Under the stern of an underwater robot a printed nylon clamp ring is closed by a lug, 12 thick. One plate lies on each side of this lug. It backs the screws, so that heads and nuts don't sink into the nylon, and adds a little fixed weight low down: at least 30 g a plate.

Measure x aft from the lug's front face and y down from the hull's axis. The lug runs from x 0 to 32 and down to y 74. Three M3 screws cross it at x 6, 16 and 26, all at y 69, drawn up to about 150 N each. The ring's outside is at y 63.5. Stay above y 90 and behind x −90.

It works in salt water. We need four a year.

Weight and corrosion point to 316 stainless sheet, and a flat outline with holes suits the laser at any number.

A plate that only covered the lug would be too light: 32 x 16 x 3 mm weighs about 12 g. So it runs forward to x −72 and becomes 104 x 16 x 3, which weighs 39 g. It starts at y 64, half a millimetre clear of the ring, and ends at y 80.

The three 3.4 holes match the lug's screws. A fourth at x −66 lets a screw and a spacer tie the free ends of the pair together, as they would otherwise stand out 72 mm unsupported. Corners are rounded to 3 mm for the hands that lift the robot. The plate is tumbled, then painted.

The model, in CadQuery:

```python
"""Trim plate. Hangs on the clamp ring's lug; x runs aft from the lug's front face, y down from the hull's axis."""

import cadquery as cq

CLEAR = {3: 3.4, 4: 4.5, 5: 5.5, 6: 6.6}  # clearance holes, ISO 273 medium
RING_W = 32
LUG_SCREW_Z = 69
LUG_SCREWS = (6, 16, 26)
TRIM_L, TRIM_T, TRIM_TOP, TRIM_BOTTOM = 104, 3, 64, 80
TRIM_SCREWS = (RING_W - TRIM_L + 6, *LUG_SCREWS)  # the first goes through a spacer that ties the two plates' free ends

plate = (
    cq.Workplane("XY")
    .center(RING_W - TRIM_L / 2, (TRIM_TOP + TRIM_BOTTOM) / 2)
    .rect(TRIM_L, TRIM_BOTTOM - TRIM_TOP)
    .extrude(TRIM_T)
    .edges("|Z")
    .fillet(3)
)
screw_holes = (
    cq.Workplane("XY")
    .pushPoints([(x, LUG_SCREW_Z) for x in TRIM_SCREWS])
    .circle(CLEAR[3] / 2)
    .extrude(TRIM_T)
)

result = plate.cut(screw_holes)
```
